- The wall between an air motor and its grease-filled gear case. Gear side is z = 0; the cylinder meets the plate at z = 26.
- Housing bore: 88 mm, to be sealed.
- Rotor: 20 mm neck. Its 17 × 40 × 12 mm bearing lies flush with z = 0, carries 1.2 kN and must slide under a spring 2 mm high when fitted.
- A lip seal 20 × 35 × 6 mm must withstand 7 bar from the motor side if the exhaust blocks.
- Vane roots need air from 22° to 135° either side of +y, near radius 14.5. Supply passages open at radius 38, ±30°.
- Exhaust outlets lie toward −y.
- Three M5 screws arrive from the cylinder at radius 39.5, at 0°, 90° and 180° from +x, 4.5 kN each. A 5 mm pin stands at radius 37.5, 77°.
- 300 a year.

Bearing, spring and seal stack up from the gear side. The 40 mm seat is 14 mm deep: 12 for the bearing and 2 for the spring. Beyond it a 35 mm seat holds the seal, and a 37 mm groove takes a circlip that stops pressure from pushing the seal out. A 3.5 mm wall with a 20.2 mm hole closes the motor side.

The plate is turned from continuous-cast iron bar, milled, and ground on rim and working face. A groove in the rim carries the O-ring that keeps air out of the grease.

Air creeping along the neck leaves from behind the seal by a 3.5 mm radial hole and a shallow rim groove toward the outlets. The working face has two air grooves, 2 mm deep, for the vane roots.

The M5 holes are blind, with 10 mm of thread, so they do not pierce the gear case.

The model, in CadQuery:

```python
"""Front plate. The gear case's floor: an O-ring seals its rim, and a lip seal the rotor's neck, behind which the seat is vented."""

from math import atan2, cos, degrees, hypot, radians, sin
import cadquery as cq

EDGE, LEAD_IN = 0.3, 0.5
CARTRIDGE_PLAY = 0.08
PITCH = {5: 0.8, 6: 1, 8: 1.25, 10: 1.5, 12: 1.75, 95: 1.5}  # ISO 261
DOWEL_CLOSE = 5.02
DOWEL_DEPTH = 6.5
GAP_DOWEL_R, GAP_DOWEL_ANGLE = 37.5, 77  # beside the rotor's narrowest gap, which it fixes between plate and cylinder
CORD_DEPTH = 1.5
CORD_GROOVE_W = 2.65
BODY_Z = 41
BODY_BORE = 88
BODY_FLOOR = 15
TIE_R = 39.5
TIE_ANGLES = (0, 90, 180)
REAR_PLATE_T = 18
FRONT_PLATE_HOLE, PLATE_WALL, PLATE_GROOVE_AT = 20.2, 3.5, 3
CYLINDER_L = 90
PASSAGE_R = 38
PASSAGE_ANGLES = (30, 48)
PORT_ANGLE = 47
LIFT_R, LIFT_ANGLES, LIFT_W, LIFT_DEPTH = 14.5, (22, 135), 3.2, 2  # grooves that keep inlet air under a vane all through its working stroke
VENT_D, VENT_AT, VENT_GROOVE_W, VENT_GROOVE = 3.5, 3, 6.35, 1.5  # leads leak air from behind the rotor's seal, outside the cylinder, to the outlets
VENT_END_R = 12.5  # how far from the axis the radial vent hole ends
ROTOR_BEARING = (17, 40, 12)
WAVE_SPRING = (33.5, 39.6, 2)
ROTOR_SEAL = (20, 35, 6)
SEAL_CLIP, SEAL_CLIP_EDGE = (37, 1.6, 1.5, -3.4), 0.9  # DIN 472; it backs the rotor's seal against pressure in the exhaust
SMALL_SCREW, SMALL_THREAD_L, SMALL_DRILL_L = 5, 10, 13


def polar(r, angle):
    return r * cos(radians(angle)), r * sin(radians(angle))


def both_sides(r, *angles):
    """The places of an air way for forward and for reverse running."""
    return [polar(r, 90 - side * angle) for side in (1, -1) for angle in angles]


REAR_PLATE_Z = BODY_Z + BODY_FLOOR
CYLINDER_Z = REAR_PLATE_Z + REAR_PLATE_T
ROTOR_SEAL_Z = CYLINDER_Z + CYLINDER_L + PLATE_WALL
SEAL_CLIP_Z = ROTOR_SEAL_Z + ROTOR_SEAL[2]
WAVE_SPRING_Z = SEAL_CLIP_Z + SEAL_CLIP[1] + SEAL_CLIP_EDGE
FRONT_BEARING_Z = WAVE_SPRING_Z + WAVE_SPRING[2]
GEAR_FLOOR_Z = FRONT_BEARING_Z + ROTOR_BEARING[2]
CARTRIDGE_D = BODY_BORE - CARTRIDGE_PLAY
FRONT_PLATE_T, SPRING_SEAT, SEAL_SEAT = (GEAR_FLOOR_Z - z for z in (CYLINDER_Z + CYLINDER_L, WAVE_SPRING_Z, ROTOR_SEAL_Z))
TIES_AT = [polar(TIE_R, angle) for angle in TIE_ANGLES]
GAP_DOWEL_AT = polar(GAP_DOWEL_R, GAP_DOWEL_ANGLE)
VENT_L = CARTRIDGE_D / 2 - VENT_END_R

RIM_R, HOLE_R, BEARING_R, SEAL_R = (d / 2 for d in (CARTRIDGE_D, FRONT_PLATE_HOLE, ROTOR_BEARING[1], ROTOR_SEAL[1]))
FRONT_PLATE_SECTION = [
    (BEARING_R, LEAD_IN), (BEARING_R + LEAD_IN, 0),
    (RIM_R - EDGE, 0), (RIM_R, EDGE),
    (RIM_R, FRONT_PLATE_T - EDGE), (RIM_R - EDGE, FRONT_PLATE_T),
    (HOLE_R + EDGE, FRONT_PLATE_T), (HOLE_R, FRONT_PLATE_T - EDGE),
    (HOLE_R, SEAL_SEAT), (SEAL_R, SEAL_SEAT),
    (SEAL_R, SPRING_SEAT + EDGE), (SEAL_R + EDGE, SPRING_SEAT),
    (BEARING_R, SPRING_SEAT),
]


def cut_channel(plate, start, end, width, depth):
    """A straight slot with round ends."""
    dx, dy = end[0] - start[0], end[1] - start[1]
    middle = (start[0] + end[0]) / 2, (start[1] + end[1]) / 2
    return (
        plate.copyWorkplane(top(FRONT_PLATE_T))
        .pushPoints([middle])
        .slot2D(hypot(dx, dy) + width, width, degrees(atan2(dy, dx)))
        .cutBlind(-depth)
    )


def cut_kidney(plate, r, start, end, width, depth):
    """A curved slot with round ends, between two angles."""
    inner, outer, middle = r - width / 2, r + width / 2, (start + end) / 2
    return (
        plate.copyWorkplane(top(FRONT_PLATE_T))
        .moveTo(*polar(outer, start))
        .threePointArc(polar(outer, middle), polar(outer, end))
        .tangentArcPoint(polar(inner, end), relative=False)
        .threePointArc(polar(inner, middle), polar(inner, start))
        .tangentArcPoint(polar(outer, start), relative=False)
        .close()
        .cutBlind(-depth)
    )


def top(z):
    return cq.Workplane("XY", origin=(0, 0, z))


# The turned plate, with the bearing seat below
plate = cq.Workplane("XZ").polyline(FRONT_PLATE_SECTION).close().revolve(360, (0, 0, 0), (0, 1, 0))

# The vane-lift grooves and dowel hole in the working face above
for start in (90 + LIFT_ANGLES[0], 90 - LIFT_ANGLES[1]):
    plate = cut_kidney(plate, LIFT_R, start, start + LIFT_ANGLES[1] - LIFT_ANGLES[0], LIFT_W, LIFT_DEPTH)
for start, end in zip(both_sides(PASSAGE_R, PASSAGE_ANGLES[0]), both_sides(LIFT_R, PORT_ANGLE)):
    plate = cut_channel(plate, start, end, LIFT_W, LIFT_DEPTH)
plate = (
    plate.copyWorkplane(top(FRONT_PLATE_T))
    .pushPoints([GAP_DOWEL_AT])
    .cskHole(DOWEL_CLOSE, DOWEL_CLOSE + 2 * EDGE, 90, DOWEL_DEPTH)
)

# The grooves of the O-ring and of the seal's clip
plate = plate.cut(top(PLATE_GROOVE_AT).circle(BODY_BORE / 2).circle(BODY_BORE / 2 - CORD_DEPTH).extrude(CORD_GROOVE_W))
plate = plate.cut(top(GEAR_FLOOR_Z - SEAL_CLIP_Z - SEAL_CLIP[1]).circle(SEAL_CLIP[0] / 2).extrude(SEAL_CLIP[1]))

# Blind tapped holes for the ties
plate = (
    plate.copyWorkplane(top(FRONT_PLATE_T))
    .pushPoints(TIES_AT)
    .hole(round(SMALL_SCREW - PITCH[SMALL_SCREW], 1), SMALL_DRILL_L)
    .copyWorkplane(top(FRONT_PLATE_T))
    .pushPoints(TIES_AT)
    .hole(SMALL_SCREW, SMALL_THREAD_L)
)

# A shallow groove along the cartridge's rim, and the radial vent hole
vent_run = VENT_AT + VENT_GROOVE_W
plate = (
    plate.copyWorkplane(cq.Workplane("XZ", origin=(0, -CARTRIDGE_D / 2, FRONT_PLATE_T - VENT_AT)))
    .pushPoints([(0, vent_run / 2)])
    .slot2D(vent_run + VENT_GROOVE_W, VENT_GROOVE_W, 90)
    .cutBlind(-VENT_GROOVE)
    .copyWorkplane(cq.Workplane("XZ", origin=(0, -CARTRIDGE_D / 2, FRONT_PLATE_T - VENT_AT)))
    .pushPoints([(0, 0)])
    .hole(VENT_D, VENT_L)
)

result = plate
```
